The front cover of a withdrawable circuit breaker keeps hands off its spring mechanism. Places are (left, up) from mid-base; depth is from the main face.

- Housing rim at depth 110, 370 wide, 347 up; M6 threads (±167, 65), (±167, 335).
- Door opening 275×332 about (0, 186), ahead of depth 70.
- 22 mm buttons, 50 N: (±19, 161), (19, 207).
- Indicators 30×17: (19, 251), (-18, 251), (-18, 207), (-55, 38).
- Trip unit 71×197 about (86, 153.5); reset button 8, (86, 275); pane 85×268×2 about (85.5, 162), M3 screws (57, 281), (115, 281), (86, 38).
- Lever 24 wide at -74, 112 to 275 up, pulled 55° about depth 71, 98 up; shield at depth 37.5.
- Crank, 8 mm hexagon, (-82, 38); its shutter slides 14. Behind the face the shutter carries an interlock slide, underside 47.5 up; the cover guides it and holds its return spring at (17, 52.5).
- Terminals' lip: depth 83.3, 400–404.5 up.
- IP20, lever at rest; air leaves at the top. 4,000 yearly.

A door, a mechanism and a dozen controls all meet in this cover. Injection moulded PC-ABS gives the openings, screw wells and ribs in one tough piece.

- The nose measures 271 x 327 mm at its root, which leaves at least 2 mm a side in the door opening. It narrows by 1° toward the face, so it also leaves the mould.
- Walls are 2.5 mm; ribs of 1.4 mm stiffen the face from behind. The button panel stands 3 mm proud, and its step stiffens it.
- The cover screws sit at the bottom of deep wells, so short screws clamp a 2.5 mm floor straight onto the housing.
- The lever's slot is 28 mm wide, 2 mm more than the lever on each side. Its walls run back to depth 37, half a millimetre short of the shield, so fingers can't get round behind.
- Air leaves through 56 slots of 2.2 mm, far too narrow for a finger.
- The pane lies flush in a seat 2 mm deep.

The part in build123d (millimetres):

```python
"""Front cover."""

import math
from build123d import *

SIDES = (-1, 1)  # right, left
DRAFT = 0.5
PLAY = 0.1  # play under the interlock slide
HALF_WIDTH = 185
HOUSING_X = 110
HOUSING_Z = (5, 347)
WALL, COVER_RIB = 2.5, 1.4
NOSE_X, NOSE_Y, NOSE_Z = 70, 135.5, (22.5, 349.6)
WING_Z, ROOF_X = (3.6, 350.3), 135
BAND_X, BAND_Y, BAND_TOP = (83, 93), 147.5, 404
VENT_PITCH, VENT_PAIRS, VENT_Z = 10, 28, (360, 391)
COVER_SCREWS = [(s * 167, z) for s in SIDES for z in (65, 335)]  # (y, z), as all places on the face
PANEL_X = -3  # the raised control panel
BUTTON_Y, BUTTON_Z, GUARD_Z = 19, 161, 207
BUTTONS = ((BUTTON_Y, BUTTON_Z), (-BUTTON_Y, BUTTON_Z), (BUTTON_Y, GUARD_Z))  # close, open, electric close
BUTTON_HOLE = 22.5
WINDOWS = ((0, BUTTON_Y, 251), (0, -BUTTON_Y + 1, 251), (PANEL_X, -BUTTON_Y + 1, GUARD_Z), (0, -55, 38))
WINDOW = (30, 17)
PANE_Y, PANE_Z, PANE_T = (43, 128), (28, 296), 2
PANE_SCREWS, PANE_BOSS_X = ((115, 281), (57, 281), (86, 38)), 10.5
LEVER_Y = -74
LEVER_SLOT = 28
LEVER_SLOT_Z = (56, 290)
POCKET_X = 37
SHUTTER_Y, SHUTTER_TRAVEL, SHUTTER_BOSS = -97, 14, 6
SHUTTER_SCREWS_Y = (SHUTTER_Y - 4.5, SHUTTER_Y + 4.5)
SLIDE_Z = (47.5, 52.5)
SLIDE_END_Y, SLIDE_HOOK_Z, SLIDE_POST_X, SLIDE_POST_Y = -10, 52.5, 7, 17  # the interlock slide's left end; hook and post of its return spring
RAIL_TOP = 396
EAR_Y = (148, 151)


def about(middle, size):
    return middle - size / 2, middle + size / 2


def polar(centre, radius, angle):
    return centre[0] + radius * math.cos(math.radians(angle)), centre[1] + radius * math.sin(math.radians(angle))


def heading(a, b):
    return math.degrees(math.atan2(b[1] - a[1], b[0] - a[0]))


TRIP_X = (5, 28)
TRIP_Y = (50.5, 121.5)
TRIP_Z = (55, 252)
RESET = (86, 275)
SPINDLE_Y = -82
SPINDLE_Z = 38
CUT = Mode.SUBTRACT
X, Y, Z = Vector(1, 0, 0), Vector(0, 1, 0), Vector(0, 0, 1)


def belt(*discs):
    """The outline drawn tight, anticlockwise, round (centre, radius) discs; a negative radius is a hollow, none a corner."""
    runs = []
    for (a, ra), (b, rb) in zip(discs, discs[1:] + discs[:1]):
        out = heading(a, b) - 90 + math.degrees(math.asin(max(-1, min(1, round((ra - rb) / math.dist(a, b), 12)))))
        runs.append((polar(a, ra, out), polar(b, rb, out), out))
    edges = []
    for (centre, r), (_, arrive, before), (leave, reach, after) in zip(discs, runs[-1:] + runs, runs):
        if r:
            turn = (after - before) % 360 if r > 0 else -((before - after) % 360)
            edges.append(Edge.make_three_point_arc(arrive, polar(centre, r, before + turn / 2), leave))
        if math.dist(leave, reach) > 1e-5:
            edges.append(Edge.make_line(leave, reach))
    return Face(Wire(edges))


def drawn(face, way, draft):
    """A face extruded along a vector, with draft on its walls."""
    solid = Solid.extrude(face, way)
    walls = [wall for wall in solid.faces() if abs(wall.normal_at().dot(way)) < 1e-4]
    return solid.draft(walls, Plane(face.center(), z_dir=way), draft) if draft else solid


def block(x, y, z, pull="z", draft=0.0, r=0.0, mode=Mode.ADD):
    """A block between pairs of coordinates. Along pull it tapers from the first to the second; r rounds the edges that run that way."""
    spans, k = (x, y, z), "xyz".index(pull)
    way = (X, Y, Z)[k] * (spans[k][1] - spans[k][0])
    root = Plane([s[0] if i == k else sum(s) / 2 for i, s in enumerate(spans)], x_dir=(X, Y, Z)[k - 2], z_dir=way)
    face = Face.make_rect(*(abs(s[1] - s[0]) for s in (spans[k - 2], spans[k - 1])))
    face = root * (face.fillet_2d(r, face.vertices()) if r else face)
    add(drawn(face, way, draft), mode=mode)


def rods(d, axis, span, *centres, draft=0.0, mode=Mode.ADD):
    """Round bosses or holes along an axis; centres give the two other coordinates. They taper from the span's first end."""
    k, length = "xyz".index(axis), abs(span[1] - span[0])
    roots = [Plane((*c[:k], span[0], *c[k:]), z_dir=(X, Y, Z)[k] * (span[1] - span[0])) for c in centres]
    tip = d / 2 - length * math.tan(math.radians(draft))
    add([Solid.make_cone(d / 2, tip, length, p) if draft else Solid.make_cylinder(d / 2, length, p) for p in roots], mode=mode)


def roots(part, axis=None, *levels):
    """The edges in a moulding's inside corners; with an axis, only those that lie at these levels along it."""
    sides = {}
    for face in part.faces():
        for edge in face.edges():
            if axis is None or any(all(abs(tuple(edge @ at)["xyz".index(axis)] - level) < 1e-3 for at in (0, 0.5)) for level in levels):
                sides.setdefault(edge, []).append(face.normal_at(edge @ 0.5))
    return [edge for edge, normals in sides.items() if normals[0].cross(normals[-1]).dot(edge % 0.5) < -0.5]


def rounded_body(x, y, z, draft, r):
    """One block of the cover, from its open side to its face, with the edges of the face blended."""
    with BuildPart() as body:
        block(x, y, z, "x", draft, r)
        fillet(body.edges().group_by(Axis.X)[0], 1.2)
    return body.part


slot = [(LEVER_Y + LEVER_SLOT / 2, LEVER_SLOT_Z[0]), (LEVER_Y, LEVER_SLOT_Z[1] - LEVER_SLOT / 2), (LEVER_Y - LEVER_SLOT / 2, LEVER_SLOT_Z[0])]
with BuildPart() as cover:
    add(rounded_body((ROOF_X, NOSE_X), about(0, 2 * HALF_WIDTH + 0.5), WING_Z, DRAFT, 2.5))
    add(rounded_body((BAND_X[1], NOSE_X), (-BAND_Y, BAND_Y), (330, BAND_TOP), DRAFT, 2))
    add(rounded_body((NOSE_X, 0), (-NOSE_Y, NOSE_Y), NOSE_Z, 1, 3.5))
    block((0, PANEL_X), (-37, 37), (NOSE_Z[0] + 2.5, 228), "x", 3, 1)
    block((ROOF_X, NOSE_X + WALL), about(0, 2 * (HALF_WIDTH - WALL) + 0.5), (WING_Z[0] + WALL, WING_Z[1] - WALL), "x", DRAFT, 1, CUT)
    block((BAND_X[1], NOSE_X + WALL), (WALL - BAND_Y, BAND_Y - WALL), (320, BAND_TOP - WALL), "x", DRAFT, 0, CUT)
    block((NOSE_X + WALL, WALL), (WALL - NOSE_Y, NOSE_Y - WALL), (NOSE_Z[0] + WALL, NOSE_Z[1] - WALL), "x", 1, 2, CUT)
    block((WALL, PANEL_X + WALL), (-34.5, 34.5), (NOSE_Z[0] + 5, 225.5), "x", 3, 1, CUT)
    block((ROOF_X, HOUSING_X), (-200, 200), (0, HOUSING_Z[1] + 0.9), "x", DRAFT, mode=CUT)  # only the roof overlaps the housing
    block((ROOF_X, BAND_X[0]), about(0, 2 * (BAND_Y - WALL) + 1), (340, BAND_TOP + 1), "x", DRAFT, mode=CUT)  # room for the terminals
    block(BAND_X[::-1], (-EAR_Y[1], EAR_Y[1]), (RAIL_TOP + 3.6, BAND_TOP + 1), "x", DRAFT, mode=CUT)
    with BuildSketch(Plane.YZ.offset(NOSE_X)):
        with Locations((0, sum(VENT_Z) / 2)), GridLocations(VENT_PITCH, 0, VENT_PAIRS, 1), GridLocations(4, 0, 2, 1):
            Rectangle(2.2, VENT_Z[1] - VENT_Z[0])
    extrude(amount=WALL, mode=CUT)
    rods(16, "x", (NOSE_X + WALL, HOUSING_X), *COVER_SCREWS, draft=DRAFT)  # screw wells, tied to the sides
    for y, z in COVER_SCREWS:
        block((NOSE_X + WALL, NOSE_X + 15), (y, math.copysign(HALF_WIDTH - 1.5, y)), about(z, COVER_RIB), "x", DRAFT)
    for z in (306, 326):  # ribs behind the face
        block((WALL, 7), about(0, 2 * NOSE_Y - 5), about(z, COVER_RIB), "x", 1)
    for y in (-100, -50, 0, 50, 100):
        block((WALL, 7), about(y, COVER_RIB), (306, NOSE_Z[1] - WALL), "x", 1)
    for z in (80, 130, 180, 230):
        block((WALL, 9), (WALL - NOSE_Y, LEVER_Y), about(z, COVER_RIB), "x", 1)
    block((PANEL_X + WALL, 6.5), (-32, SLIDE_END_Y), (SLIDE_Z[0] - PLAY - COVER_RIB, SLIDE_Z[0] - PLAY), "x", DRAFT)  # the interlock slide runs on it
    rods(6, "x", (PANEL_X + WALL, SLIDE_POST_X), (SLIDE_POST_Y, SLIDE_HOOK_Z), draft=DRAFT)
    rods(2.4, "x", (SLIDE_POST_X, PANEL_X + WALL), (SLIDE_POST_Y, SLIDE_HOOK_Z), draft=DRAFT, mode=CUT)
    rods(13, "x", (NOSE_X, HOUSING_X - WALL), *COVER_SCREWS, draft=DRAFT, mode=CUT)
    rods(6.6, "x", (NOSE_X, HOUSING_X), *COVER_SCREWS, mode=CUT)
    extrude(Plane.YZ.offset(WALL) * belt((slot[0], 2.2), (slot[1], LEVER_SLOT / 2 + 2.2), (slot[2], 2.2)), amount=POCKET_X - WALL, taper=DRAFT)  # the lever's pocket
    extrude(Plane.YZ * belt((slot[0], 0), (slot[1], LEVER_SLOT / 2), (slot[2], 0)), amount=POCKET_X + 1, taper=DRAFT, mode=CUT)
    block((WALL, WALL + PANE_T), (PANE_Y[0] - 2, PANE_Y[1] + 2), (PANE_Z[0] - 3, PANE_Z[1] + 2))  # sunk seat of the pane
    block((0, PANE_T), (PANE_Y[0] - 0.3, PANE_Y[1] + 0.3), (PANE_Z[0] - 0.3, PANE_Z[1] + 0.3), "x", 0, 1.5, CUT)
    block((TRIP_X[0], 0), TRIP_Y, TRIP_Z, "x", 1, 1.5, CUT)
    rods(8.5, "x", (WALL + PANE_T, PANE_BOSS_X), *PANE_SCREWS, draft=1)
    fillet(roots(cover.part, "x", PANEL_X + WALL, 0, WALL, WALL + PANE_T, NOSE_X, NOSE_X + WALL), WALL / 4)
    rods(5, "x", (0, PANE_BOSS_X), *PANE_SCREWS, mode=CUT)
    rods(9, "x", (0, TRIP_X[0]), RESET, mode=CUT)
    with BuildSketch(Plane.YZ.offset(PANEL_X)):
        with Locations(*BUTTONS):
            Circle(BUTTON_HOLE / 2)
        with Locations(*[w[1:] for w in WINDOWS]):
            Rectangle(*WINDOW)
        with Locations((SPINDLE_Y, SPINDLE_Z)):
            Circle(5.5)  # for the racking crank
        with Locations((SHUTTER_Y - SHUTTER_TRAVEL / 2, SPINDLE_Z)):
            SlotOverall(SHUTTER_SCREWS_Y[1] - SHUTTER_SCREWS_Y[0] + SHUTTER_BOSS + SHUTTER_TRAVEL, SHUTTER_BOSS + 0.3)
    extrude(amount=WALL - PANEL_X, mode=CUT)
    with BuildSketch(Plane.YZ.offset(PANEL_X)):  # knock-out for a padlock device
        with Locations((0, 100)):
            RectangleRounded(64, 70, 8)
            RectangleRounded(61.6, 67.6, 6.8, mode=CUT)
    extrude(amount=0.8, mode=CUT)
    with BuildSketch(Plane.YZ):  # knock-outs for a key lock and a counter
        with Locations((-110, 255)):
            Circle(13)
            Circle(12, mode=CUT)
            RectangleRounded(16, 20, 6)
            RectangleRounded(14, 18, 5, mode=CUT)
        with Locations((0, 288), (-31, 288)):
            Rectangle(1.2, 20)
    extrude(amount=0.8, mode=CUT)

result = cover.part
```
